- Six of these hold the upper plate of a racing quadcopter above the lower one.
- Each end meets a flat plate and takes an M3 screw, which enters by up to 5.5 mm.
- Between the plates stands a camera plate with a height of 37.05 mm, held to 0.02. The same screws must pinch it firmly, without bowing the plates.
- The camera plate's edge lies 2.75 mm from the axis of the two front posts.
- Load: together they carry a 187 g battery, 5.8 N at full thrust, plus knocks.
- Outdoor use; 18,000 a year.

Length is what matters in this part. At 37 mm it is 0.05 mm shorter than the camera plate, so the screws pinch that plate before the posts go solid. I hold the length to 0.02 mm; with the same on the plate, some nip remains as made.

The load of 5.8 N over six posts is trivial, so ordinary 6061-T6 will do. Bright bar of 5 mm leaves 0.25 mm beside the camera plate and 1 mm of wall round an M3 thread. It is sawn, faced to length, tapped at both ends and anodised black.

Each thread is 7.5 mm deep in a 9 mm hole, so a screw that enters 5.5 mm doesn't bottom. About 17 mm in the middle stays solid. Both ends are alike, with 0.3 mm chamfers, so the post can't be fitted the wrong way up.

The model, in FreeCAD:

```python
"""Deck post."""

import math
import FreeCAD as App
import Part
from FreeCAD import Vector

POST_L = 37
POST_D = 5
M3 = 3
M3_CORE = 2.5
POST_THREAD, POST_DRILL, POST_CHAMFER = 7.5, 9, 0.3


def sin(angle):
    return math.sin(math.radians(angle))


def cos(angle):
    return math.cos(math.radians(angle))


def tapped_hole(major, core, thread, drilled):
    """A blind tapped hole that runs from z = 0 to +z, with its countersunk mouth and the drill's point."""
    mouth = Part.makeCone(major / 2 + 0.15, major / 2, 0.15)
    threaded = Part.makeCylinder(major / 2, thread - 0.15, Vector(0, 0, 0.15))
    drill = Part.makeCylinder(core / 2, drilled - thread, Vector(0, 0, thread))
    point = Part.makeCone(core / 2, 0, core / 2 * cos(59) / sin(59), Vector(0, 0, drilled))
    return mouth.multiFuse([threaded, drill, point]).removeSplitter()


post = Part.makeCylinder(POST_D / 2, POST_L)
post = post.makeChamfer(POST_CHAMFER, [e for e in post.Edges if isinstance(e.Curve, Part.Circle)])
hole = tapped_hole(M3, M3_CORE, POST_THREAD, POST_DRILL)
post = post.cut(hole)
post = post.cut(hole.rotated(Vector(0, 0, POST_L / 2), Vector(1, 0, 0), 180))

result = post
Part.show(result)
```
